Design the finger of a parallel gripper that holds tote rims and small goods. Each robot has four, all alike, so 200 are needed a year.

Datum: x from the gripper's front cover outward, y from the gripping face back, z from the hand's middle.

- A sliding jaw carries the finger. Its flat face lies at y = 9 and covers x 0 to 26, z 12 to 32. Two M4 screws come through it from behind at x 8 and 20, z 22, and reach 5 mm past the face.
- Two rubber pads, 50 × 26 mm and 3 thick, form the gripping face. They lie from x = 50 to 100, centred on z ±19.5.
- The finger may not rub on the front cover, nor stand out beyond z ±36.
- Grip force: 100 N, at worst on the tip.
- Indoor use, with knocks against shelves.

Jaw and pads leave 6 mm between them, so the finger is a flat blade of that thickness, milled from 6061 plate in two set-ups. The M4 threads go right through it and engage 5 mm.

The jaw holds the blade only on a 20 mm strip beside its middle. If this strip alone carried 100 N at the tip, it would be weakest where a groove in its back reaches full width, 65 mm from the tip. There 6.5 N m on about 76 mm³ gives 86 MPa, under a third of the alloy's yield. The rest of the blade, 68 mm high, helps and spreads the force to both pads.

It starts 2 mm in front of the cover and ends 2 mm past the pads, with rounded corners that forgive knocks. Toward the tip a 10 mm gap parts it into two prongs, each 29 mm high and so wider than its pad.

Two such grooves, 10 mm wide and 2 mm deep, take out about 6 g. They begin 6 mm beyond the jaw. The part has no hand: turned half round, it serves the other jaw.

The part in build123d (millimetres):

```python
"""Finger. Here x counts from the tool flange: the front cover, the brief's x = 0, lies at x = 88. y and z are the brief's."""

import math
from types import SimpleNamespace as Sizes
from build123d import *

hand_l = 190
grip_h = 72
grip_body = 52
palm_t = 6
hood_l = 30
finger_t = 6
pad_t = 3
slide_z = 22
CUT = Mode.SUBTRACT


def grid(xs, ys):
    return [(x, y) for x in xs for y in ys]


def both(v):
    return (-v, v)


def facing(way, at):
    """A face that looks along an axis. Points on it are given in the piece's other two coordinates, in the order x, y, z."""
    axis, sign = "XYZ".index(way[1]), 1 if way[0] == "+" else -1
    return Sizes(axis=axis, normal=Vector(*(sign * (k == axis) for k in range(3))), at=at)


def spots(face, points, height=0):
    """A place at each point of a face, with z pointing out of it."""
    if isinstance(face, Plane):
        return [face.location * Pos(u, v, height) for u, v in points]
    origins = [Vector(*p[:face.axis], face.at, *p[face.axis:]) for p in points]
    return [Plane(o + face.normal * height, z_dir=face.normal).location for o in origins]


def rounds(face, points, d, low, high, mode=Mode.ADD):
    with Locations(*spots(face, points, (low + high) / 2)):
        Cylinder(d / 2, abs(high - low), mode=mode)


def holes(face, points, d, depth):
    rounds(face, points, d, -depth, 0, CUT)


def outline(points, radius=0):
    """A polygon with round corners, as a sketch; a third number is that corner's own radius."""
    area = sum(a[0] * b[1] - b[0] * a[1] for a, b in zip(points, [*points[1:], points[0]]))
    points = list(points) if area > 0 else [points[0], *points[:0:-1]]
    corners = []
    for k, p in enumerate(points):
        here, r = Vector(*p[:2]), p[2] if len(p) > 2 else radius
        a, b = ((Vector(*q[:2]) - here).normalized() for q in (points[k - 1], points[(k + 1) % len(points)]))
        half = math.acos(max(a.dot(b), -1)) / 2
        corners.append([here + a * (r / math.tan(half)), here + (a + b).normalized() * (r / math.sin(half) - r), here + b * (r / math.tan(half))] if r else [here])
    edges = []
    for corner, following in zip(corners, [*corners[1:], corners[0]]):
        if len(corner) > 1:
            edges.append(Edge.make_three_point_arc(*corner))
        if (following[0] - corner[-1]).length > 1e-6:
            edges.append(Edge.make_line(corner[-1], following[0]))
    return Face(Wire(edges))


def rectangle(x0, x1, y0, y1, radius=0):
    return outline([(x0, y0), (x1, y0), (x1, y1), (x0, y1)], radius)


def prism(sketch, axis, low, high, mode=Mode.ADD):
    """A sketch in the other two coordinates, extruded along an axis."""
    plane = {"X": Plane.YZ.offset(low), "Y": Plane.XZ.offset(-high), "Z": Plane.XY.offset(low)}[axis]
    return extrude(plane * sketch, amount=high - low, dir=plane.z_dir, mode=mode)


palm_x = grip_body + palm_t
nose_x = palm_x + hood_l
jaw_y = pad_t + finger_t
finger_screws = grid((nose_x + 8, nose_x + 20), [slide_z])
pad_x = hand_l - 52
prong_gap = 10

z, notch = grip_h / 2 - 2, pad_x + 6
with BuildPart() as p:
    prism(outline([(nose_x + 2, -z, 2), (hand_l, -z, 3), (hand_l, -prong_gap / 2, 2), (notch, -prong_gap / 2, 5), (notch, prong_gap / 2, 5), (hand_l, prong_gap / 2, 2), (hand_l, z, 3), (nose_x + 2, z, 2)]), "Y", pad_t, jaw_y)
    for z in both(20):
        prism(rectangle(nose_x + 32, hand_l - 10, z - 5, z + 5, 5), "Y", jaw_y - 2, jaw_y, CUT)
    holes(facing("+Y", jaw_y), finger_screws, 4, finger_t)

result = p.part
```
